- Closes the rear of a small camera's tilting lens head, and limits how far the head turns.
- Datum: centre of the tilt axis along x, y pointing backward, z up, mm.
- Lens head: open rear face at y 0, 14.6 x 8.6 outside with 1.2 walls. Its 2.2 trunnions are full rounds, so they stand 1.1 behind that face from x ±6.1 outward.
- Lens module, 5.5 square, reaches y 0.9. Its flat tail, 4.2 wide and 0.2 thick, leaves backward in the middle.
- Case: bulkhead from y 4.6 to 5.8, open in the middle down to z −1.7. Above, at x ±4.8, two ramps lean 30° and lie 0.65 from a plane through the axis, between 4.7 and 6.0 out.
- Stops wanted at 10° up and 30° down, against a finger's push.
- One per camera, 50,000 a year.

Something that turns close to a wall should be round about the axis, so I make a half drum of 4.3 mm radius. It keeps 0.3 mm from the bulkhead at every tilt. ABS, injection moulded with 1.2 mm walls and parted at the open face, is simple and glues well to an ABS head.

Half-round notches of 2.3 mm fit over the trunnions and set the piece's height; its ends are lined up flush with the head's, so it needs no pins of its own.

Two lugs at x ±4.8, each 3.2 wide and 1.3 thick, reach 6 mm behind the axis. When the lens looks down they rise and lie flat on the ramps; when it looks up they meet the lower edge of the bulkhead. Setting them apart leaves the middle free for the tail, which passes through a slot 4.6 x 1.0 mm, just above the axis.

The part in build123d (millimetres):

```python
"""Lens back."""

from functools import cache
from build123d import *

CASE_WALL = 1.2
DRAFT = 1.0
HEAD_W = 14.6
HEAD_H = 8.6
TRUNNION_D = 2.2
STOP_X, STOP_W, STOP_T, STOP_R = 4.8, 3.2, 1.3, 6.0
FLEX_SLOT, FLEX_SLOT_Z = (4.6, 1.0), 0.8  # the 13-way tail of 0.3 mm pitch is 4.2 wide, and runs between the stops


def back_room():
    with BuildPart() as room:
        with BuildSketch(Plane.XY):
            with Locations((0, HEAD_H / 4 - CASE_WALL / 2)):
                Trapezoid(HEAD_W - 2 * CASE_WALL, HEAD_H / 2 - CASE_WALL, 90 - DRAFT)
        extrude(amount=HEAD_H, both=True)
        Cylinder(HEAD_H / 2 - CASE_WALL, HEAD_W, rotation=(0, 90, 0), mode=Mode.INTERSECT)
    return room.part


def trunnion_notches():
    with BuildPart() as notches:
        Cylinder((TRUNNION_D + 0.1) / 2, HEAD_W + 2 * CASE_WALL, rotation=(0, 90, 0))
    return notches.part


def flex_slot():
    with BuildPart() as slot:
        with Locations((0, 0, FLEX_SLOT_Z)):
            Box(FLEX_SLOT[0], 2 * STOP_R, FLEX_SLOT[1])
    return slot.part


@cache
def make_lens_back():
    """Half drum that closes the head; the trunnions locate it, and its two lugs limit the tilt."""
    with BuildPart() as back:
        with BuildSketch(Plane.XY):
            Trapezoid(HEAD_W, HEAD_H, 90 - DRAFT, align=(Align.CENTER, Align.MIN))
        extrude(amount=HEAD_H, both=True)
        Cylinder(HEAD_H / 2, 2 * HEAD_W, rotation=(0, 90, 0), mode=Mode.INTERSECT)
        with GridLocations(2 * STOP_X, 0, 2, 1):
            Box(STOP_W, STOP_R, STOP_T, align=(Align.CENTER, Align.MIN, Align.CENTER))
        add(back_room(), mode=Mode.SUBTRACT)
        add(trunnion_notches(), mode=Mode.SUBTRACT)
        add(flex_slot(), mode=Mode.SUBTRACT)
    return back.part


result = make_lens_back()
```
